The control cabinet of a workshop machine needs its top. Datum: the middle of the back's outer face; x across, c forward.

The shell of back and sides is 750 mm wide and 190 mm deep, of 1.5 mm steel. It ends 1.5 mm below the cabinet's full height. At the front, each side turns inward in an 18 mm lip. The door closes on a foam strip, 10 mm wide, that runs round the front face, at the top from 3 to 13 mm inside the cabinet's outline, and needs a flat seat all round.

Up to fourteen cables enter from above through a bought snap-in frame, for an opening of 110 × 46 mm in 1.5 mm sheet, centred at x = 250, c = 100. They weigh a few kilograms. Fine dust settles on top. The cabinet is coated after joining. 100 a year.

The shell is 1.5 mm steel and stops one sheet thickness short, so the roof is the same sheet in DC01, laid on its edges and welded. One laser-cut blank with a single fold does the job, with no tooling.

The fold is a front lip, 18 mm deep like those of the sides. It carries the foam strip across the top with 5 mm to spare behind it, and stiffens the long open edge. The lip is 713.4 mm long, so it fits between the side lips with 0.3 mm at each end for the weld.

The opening for the cable frame is cut with the outline, 110 × 46 mm with 5 mm corners. The frame snaps into the sheet's own thickness, so it needs no screw holes that could let dust in. The rear corners are rounded by 3 mm, to follow the shell's bends.

Beyond the ends of the fold, a sheet that stopped at c = 187 would let dust in: the side lips' inner faces lie at c = 188.5, which would leave a slot 1.5 mm wide and 17 mm long in each front corner. The blank therefore runs on to c = 190 there, from 357 to 375 mm on both sides of the middle, so that it lies on the side lips' edges and is welded to them. Each of these ears has its outer corner rounded by 3 mm, and a 0.3 mm slit, cut back to c = 187, parts it from the fold. The weld at the lip's end runs on through this slit and closes it. On the front face the welds are ground flush before coating, so that the foam strip keeps its flat seat.

The part in FreeCAD (millimetres):

```python
"""Cabinet roof."""

import math

import FreeCAD as App
import Part
from FreeCAD import Vector

CABINET = (750, 500, 190)
CABINET_T = 1.5
CABINET_LIP = 18
ENTRY = (110, 46)
ENTRY_AT = (250, 100)


def patch(x0, x1, y0, y1, t, r):
    """A plate between two corners, its upright edges rounded."""
    plate = Part.makeBox(x1 - x0, y1 - y0, t, Vector(x0, y0, 0))
    upright = [e for e in plate.Edges if e.BoundBox.ZLength > t / 2]
    return plate.makeFillet(r, upright)


def flange(y, span, height, t):
    """A wall bent up with an inner radius of t. y: its outside."""
    r, x = 2 * t, -span / 2
    c = math.sqrt(0.5)

    def at(dy, z):
        return Vector(x, y + dy, z)

    profile = Part.Wire([
        Part.Arc(at(-r, 0), at(-r + r * c, r - r * c), at(0, r)).toShape(),
        Part.LineSegment(at(0, r), at(0, height)).toShape(),
        Part.LineSegment(at(0, height), at(-t, height)).toShape(),
        Part.LineSegment(at(-t, height), at(-t, r)).toShape(),
        Part.Arc(at(-t, r), at(-r + t * c, r - t * c), at(-r, t)).toShape(),
        Part.LineSegment(at(-r, t), at(-r, 0)).toShape(),
    ])
    return Part.Face(profile).extrude(Vector(span, 0, 0))


CABINET_SIDE = CABINET[0] / 2


def cabinet_end():
    """It lies upside down: its outside is at z = 0, and y = c. Beside the fold, an ear lies on each side lip's edge."""
    t, front, ear = CABINET_T, CABINET[2] - 2 * CABINET_T, CABINET_SIDE - CABINET_LIP
    plate = patch(-CABINET_SIDE, CABINET_SIDE, 0, CABINET[2], t, 2 * t)
    plate = plate.cut(Part.makeBox(2 * ear, CABINET[2] - front, t, Vector(-ear, front, 0)))
    wall = flange(CABINET[2], CABINET[0] - 2 * CABINET_LIP - 0.6, CABINET_LIP, t)
    return plate.fuse(wall).removeSplitter()


x, y = ENTRY_AT
w, h = ENTRY
entry = patch(x - w / 2, x + w / 2, y - h / 2, y + h / 2, CABINET_T, 5)
roof = cabinet_end().cut(entry)

result = roof
Part.show(result)
```
